A cradle with a 500 kg roll turns 90 degrees each way on a slewing ring. This gear joins the ring to the cradle and is driven by a small pinion.

Datum: the top face of the slewing ring's outer ring.
- Outer ring: 210 mm in diameter, 12 clearance holes for M8 on a 187 mm circle. The screws come from below and reach 8.6 mm above the datum.
- The inner ring, 147 mm across, stands still and must not be touched.
- Cradle plate: flat, eight M8 screws from above on the same circle, midway between the others, at 45, 75, 105 and 135 degrees and their mirror images. They reach 10 mm into the gear.
- Pinion: module 2.5, 20 teeth, 150 mm from the axis, from 2.5 mm below to 11.5 mm above the datum. The cradle plate must clear it by 3 mm.
- Peak torque on the cradle: 90 N m.
- Quantity: 60 a year.

The 150 mm centre distance and the pinion's 20 teeth fix 100 teeth of module 2.5, a pitch circle of 250 mm. The peak tooth force is 90 / 0.125 = 720 N. Over the pinion's 14 mm that bends a tooth with 720 / (14 x 2.5 x 0.45) = 46 MPa, so plain C45 needs no hardening.

A recess 3 mm deep fits over the ring's 210 mm rim and centres the teeth. It's turned first, and the teeth are hobbed from it, so they run true to the bearing. The toothed part is 15 mm thick. A hub of 210 mm diameter stands 3 mm above it and lifts the cradle plate 3.5 mm clear of the pinion.

The 166 mm bore keeps off the inner ring. Twenty M8 threads go through the 15 mm of metal above the recess, twelve for the ring and eight for the cradle. Each tooth is 0.15 mm thinner than nominal, for backlash.

The part in FreeCAD (millimetres):

```python
"""Ring gear. Its underside lies on z = 0, and the datum, the outer ring's top face, on z = 3."""

import math
import FreeCAD as App
import Part
from FreeCAD import Vector

SIDES = (-1, 1)
RUN = 0.05  # the recess is this much wider than the outer ring
LEAD = 0.5  # lead-in chamfer
SLEW = dict(outer=210, outer_pcd=187, screws=12)
MODULE = 2.5
GEAR_TEETH = (100, 20)
GEAR_T = 15
GEAR_HUB = 3  # lifts the cradle 3.5 clear of the pinion
GEAR_BORE = 166
GEAR_RECESS = 3  # centres the gear on the outer ring
BACKLASH = 0.15


def sin(degrees):
    return math.sin(math.radians(degrees))


def cos(degrees):
    return math.cos(math.radians(degrees))


def disc(d, z0, z1, x=0, y=0):
    """A round feature along Z."""
    return Part.makeCylinder(d / 2, z1 - z0, Vector(x, y, z0))


def circle(pcd, count, start=0):
    return [(pcd / 2 * cos(start + 360 * k / count), pcd / 2 * sin(start + 360 * k / count)) for k in range(count)]


def gear_outline(teeth):
    """Involute teeth of 20 degrees, 2.25 modules deep, a tooth on +x."""
    pitch = MODULE * teeth / 2
    base, root, tip = pitch * cos(20), pitch - 1.25 * MODULE, pitch + MODULE
    involute = lambda r: math.degrees(math.sqrt(r * r - base * base) / base - math.acos(base / r))
    half = lambda r: 90 / teeth - math.degrees(BACKLASH / 2 / pitch) + involute(pitch) - involute(max(r, base))
    point = lambda r, angle: Vector(r * cos(angle), r * sin(angle), 0)
    start = max(base, root + 0.25 * MODULE)
    flank = [(r, half(r)) for r in (start, (start + tip) / 2, tip)]
    foot = half(start) + math.degrees(0.2 * MODULE / root)
    edges = []
    for k in range(teeth):
        at = 360 * k / teeth
        rise, fall = ([point(r, at + s * angle) for r, angle in flank] for s in SIDES)
        edges += [
            Part.LineSegment(point(root, at - foot), rise[0]).toShape(),
            Part.Arc(*rise).toShape(),
            Part.LineSegment(rise[2], fall[2]).toShape(),
            Part.Arc(*fall[::-1]).toShape(),
            Part.LineSegment(fall[0], point(root, at + foot)).toShape(),
            Part.LineSegment(point(root, at + foot), point(root, at + 360 / teeth - foot)).toShape(),
        ]
    return Part.Face(Part.Wire(edges))


CRADLE_SCREWS = [(x, s * y) for x, y in circle(SLEW["outer_pcd"], 12, 15)[1:5] for s in SIDES]

gear = gear_outline(GEAR_TEETH[0]).extrude(Vector(0, 0, GEAR_T))
gear = gear.fuse(disc(SLEW["outer"], GEAR_T, GEAR_T + GEAR_HUB)).removeSplitter()

gear = gear.cut(disc(GEAR_BORE, 0, GEAR_T + GEAR_HUB))
for x, y in circle(SLEW["outer_pcd"], SLEW["screws"]) + CRADLE_SCREWS:
    gear = gear.cut(disc(8, 0, GEAR_T + GEAR_HUB, x, y))

seat = (SLEW["outer"] + RUN) / 2
gear = gear.cut(disc(2 * seat, 0, GEAR_RECESS))
gear = gear.cut(Part.makeCone(seat + LEAD, seat, LEAD))

result = gear.removeSplitter()
Part.show(result)
```
